Background: the far end of a luggage robot is closed between two 32 mm posts, so that cases can't slide off when it brakes. This is the upper piece of that closure, and guests should see through it. Datum: the robot's middle at floor level, y toward the far end.

- The posts leave 264 mm between them. They rise straight to z = 1024, then curve toward the luggage with a centre-line radius of 170 mm; their axis is at y = 298.
- Lower support: a steel bar with its luggage-side face at y = 295 and M4 threads at x = ±116, z = 950.
- Upper support: two lugs with M4 threads at x = ±116, y = 246, z = 1143, whose faces lean 40 degrees toward the luggage.
- A lower piece ends at z = 934.
- Load: 100 N from a leaning case. It must not splinter.
- Made 30 times a year.

Cases press this piece outward, so it lies on the luggage side of bar and lugs. The load then pushes it onto its supports, and the screws only keep it there.

Clear PET sheet is tough and doesn't splinter. At 4 mm, 100 N in the middle of the 232 mm between the screws, carried by a strip only 80 mm wide, gives 5,800 N mm over 213 mm³, or 27 MPa. That is about half of what PET bears before it yields.

The sheet is 256 mm wide, which leaves 4 mm to each post. It starts at z = 938, goes straight up to 1024, then follows the posts through 40 degrees with an outside radius of 167 mm. It ends in a flat 30 mm long, so the lugs meet a flat face.

The outline and four 5.5 mm holes are laser cut, and the sheet is then bent hot over a form. The wide holes allow for bending errors and for plastic that grows more than steel.

The part in CadQuery (millimetres):

```python
"""Upper pane."""

import math
import cadquery as cq

SEAM = 2
HOOP_FAR_Y = 298
HOOP_TOP_Z = 1194
HOOP_FAR_R = 170
CROSSBAR_Z = 936
CROSSBAR_T = 6
PANE_T = 4
PANE_W = 256
PANE_SWEEP = 40
PANE_END = 30
PANE_SCREW_X = 116
PANE_SCREW_UP = 14
PANE_Y = HOOP_FAR_Y - CROSSBAR_T / 2  # luggage presses the panes onto their lugs
CLEARANCE = {3: 3.4, 4: 4.5, 5: 5.5, 6: 6.6, 8: 9}
SIDES = (-1, 1)

PANE_BEND_R = HOOP_FAR_R - CROSSBAR_T / 2
BEND_Y = HOOP_FAR_Y - HOOP_FAR_R
BEND_Z = HOOP_TOP_Z - HOOP_FAR_R
COS = math.cos(math.radians(PANE_SWEEP))
SIN = math.sin(math.radians(PANE_SWEEP))
PANE_FACE = cq.Plane(origin=(0, PANE_Y, 0), xDir=(1, 0, 0), normal=(0, -1, 0))
PANE_TOP = cq.Plane(
    origin=(
        0,
        BEND_Y + PANE_BEND_R * COS - PANE_END / 2 * SIN,
        BEND_Z + PANE_BEND_R * SIN + PANE_END / 2 * COS,
    ),
    xDir=(1, 0, 0),
    normal=(0, -COS, -SIN),
)


def top_point(up, depth):
    """Section point (y, z) on the swept end, this far up it and into the sheet."""
    p = PANE_TOP.toWorldCoords((0, up, depth))
    return p.y, p.z


pane = (
    cq.Workplane("YZ")
    .moveTo(PANE_Y, CROSSBAR_Z + SEAM)
    .lineTo(PANE_Y, BEND_Z)
    .tangentArcPoint(top_point(-PANE_END / 2, 0), relative=False)
    .lineTo(*top_point(PANE_END / 2, 0))
    .lineTo(*top_point(PANE_END / 2, PANE_T))
    .lineTo(*top_point(-PANE_END / 2, PANE_T))
    .tangentArcPoint((PANE_Y - PANE_T, BEND_Z), relative=False)
    .lineTo(PANE_Y - PANE_T, CROSSBAR_Z + SEAM)
    .close()
    .extrude(PANE_W / 2, both=True)
)
for face, up in ((PANE_FACE, CROSSBAR_Z + PANE_SCREW_UP), (PANE_TOP, 0)):
    pane = pane.cut(
        cq.Workplane(face)
        .pushPoints([(s * PANE_SCREW_X, up) for s in SIDES])
        .circle(CLEARANCE[5] / 2)
        .extrude(PANE_T)
    )

result = pane
```
